- This plate turns with the thigh and lifts a sprung roller, to help a weak hip swing forward.
- Datum: the axle's axis; 0° points to the spring. The thigh lies in line with the spring when it is 20° back.
- Roller: 14 mm diameter, 5 mm wide. Its centre is 24 mm from the axis when not lifted. The spring presses with 188 N there, plus 31.3 N per mm of lift.
- Torque: 4.6 N·m at 20° back, none from 10° to 110° forward. Pressure angle 30° at most.
- Axle: a D-shaped seat 17.14 mm across with three flats, rounded at 2.5 mm. Its middle flat faces the spring when the thigh is 20° back. Axial room 3.9 mm.
- Stop: a fixed block opposite the spring, 8 mm wide, its nose 21.5 mm from the axis. It must end travel at 25° back and 110° forward, under 20 N·m.
- Free radius 29 mm. Greased room. Right and left hips are mirror images.
- 200 a year.

Torque is spring force times the track's slope. The slope climbs to 13 mm per radian within 14°, then holds until 20° back. The lift is then 5.2 mm: (188 + 31.3 × 5.2) × 0.013 = 4.6 N·m. The steepest pressure angle is atan(13 / 25.6) = 27°. Further back the slope eases; forward of 10° the roller sits clear of any rise.

Two ears reach out to 28.5 mm and meet the block's flanks. At 25 mm radius, 20 N·m is 800 N. The 6 mm ear, 3.8 mm thick, sees about 260 MPa beside its root fillet.

The roller needs a hard track and the ears a tough core, hence case-hardened 16MnCr5. The outline is milled soft from flat bar. After hardening only the faces are ground, to 3.8 mm. The plate's D is 17.2 mm across, and retaining compound fills its 0.06 mm of play on the axle. The D fits at one angle with either face up, so the same plate, turned over, serves the other hip. One 8 mm hole passes through the plate.

CAD program (OpenSCAD, mm):

```openscad
// Hip cam. Lifts from 10 degrees forward: 4.6 N m at 20 degrees back.
//
// Drawn for the right hip, seen from outside, with the thigh 20 degrees back: the spring lies along +Y.

$fn = 96;
eps = 0.01;

LEAN = 20;  // the spring's line leans forward
HIP_RANGE = [-25, 110];
POCKET_R = 3.2;
STOP_HALF = 4;
CAM_T = 3.8;
CAM_HUB = 14.5;
EAR_R = 28.5;
EAR_W = 6;
EAR_CORNER = 1.2;
CAM_SEAT = 17.2;
CAM_CORNER = 2.5;
LEAD_IN = 0.3;

// The hip's cam: angles in degrees, slopes in mm per radian
BASE = 17;
START = -LEAN - 10;
SLOPES = [[0, 0], [14, 13], [30, 13], [37, 7]];
HOLE = 8;
HOLES = [[17.5, 16]];
TURNS = [for (a = HIP_RANGE) LEAN + a];
ROLLER_D = 14;

// A point round a pivot, counted from the spring housing's line.
function polar(r, angle) = r * [-sin(angle), cos(angle)];

function arc(r, from, to, n = 96) =
    [for (k = [0 : n]) polar(r, from + (to - from) * k / n)];

// The angle, and the point, at radius r that lies off to the side of a ray.
function aside(angle, off, r) = angle + asin(off / r);
function beside(angle, off, r) = polar(r, aside(angle, off, r));

// An outer corner b between a and c, rounded; the points run counterclockwise.
function rounded(a, b, c, r, n = 16) =
    let (
        u = (a - b) / norm(a - b),
        v = (c - b) / norm(c - b),
        half = acos(u * v) / 2,
        centre = b + (u + v) / norm(u + v) * r / sin(half),
        from = b + u * r / tan(half) - centre,
        t = atan2(from[1], from[0])
    )
    [for (k = [0 : n])
        let (angle = t + (180 - 2 * half) * k / n)
        centre + r * [cos(angle), sin(angle)]];

function sum(v) = v * [for (x = v) 1];

// The roller's lift, this far past the start of the track.
function lift(past) = sum([
    for (i = [0 : len(SLOPES) - 2])
        let (
            a = SLOPES[i][0],
            run = max(0, min(past, SLOPES[i + 1][0]) - a)
        )
        run * PI / 180 * (SLOPES[i][1] + lookup(a + run, SLOPES)) / 2
]);

function track(angle) =
    let (
        past = angle - START,
        reach = BASE + ROLLER_D / 2 + lift(past)
    )
    polar(reach, angle)
        - polar(ROLLER_D / 2, angle - atan2(lookup(past, SLOPES), reach));

// A D with three flats, by which the axle turns its cam; it fits at one angle, with either face up.
// It widens by grow over its height.
module cam_seat(height, grow = 0) {
    half = CAM_SEAT / 2;
    hull() {
        cylinder(h = height, r1 = half, r2 = half + grow);
        for (side = [-1, 1])
            translate([side * (half - CAM_CORNER), half - CAM_CORNER, 0])
                cylinder(h = height, r1 = CAM_CORNER, r2 = CAM_CORNER + grow);
    }
}

// The track, and an ear on either side of the stop block's way.
module cam_outline() {
    last = 180 - TURNS[0];
    first = 180 - TURNS[1];
    far = STOP_HALF + EAR_W;
    steps = 74;
    length = SLOPES[len(SLOPES) - 1][0];

    ear = beside(first, -far, EAR_R);
    tips = [
        beside(first, -STOP_HALF, EAR_R),
        beside(last, STOP_HALF, EAR_R),
        beside(last, far, EAR_R)
    ];
    roots = [
        beside(first, -STOP_HALF, CAM_HUB),
        beside(last, STOP_HALF, CAM_HUB),
        beside(last, far, BASE)
    ];

    // Fillets at the roots of the ears
    offset(r = -POCKET_R) offset(delta = POCKET_R)
        polygon(concat(
            [for (k = [1 : steps]) track(START + length * k / steps)],
            [ear],
            rounded(ear, tips[0], roots[0], EAR_CORNER),
            arc(CAM_HUB, aside(first, -STOP_HALF, CAM_HUB), aside(last, STOP_HALF, CAM_HUB)),
            rounded(roots[1], tips[1], tips[2], EAR_CORNER),
            rounded(tips[1], tips[2], roots[2], EAR_CORNER),
            arc(BASE, aside(last, far, BASE), 360 + START)
        ));
}

module plate() {
    difference() {
        linear_extrude(height = CAM_T, center = true)
            cam_outline();

        translate([0, 0, -CAM_T])
            cam_seat(2 * CAM_T);

        // Lead-in at both faces
        for (side = [0, 1])
            mirror([0, 0, side])
                translate([0, 0, CAM_T / 2 - LEAD_IN])
                    cam_seat(LEAD_IN + eps, LEAD_IN + eps);

        for (hole = HOLES)
            translate(polar(hole[0], hole[1]))
                cylinder(h = 2 * CAM_T, d = HOLE, center = true);
    }
}

plate();
```
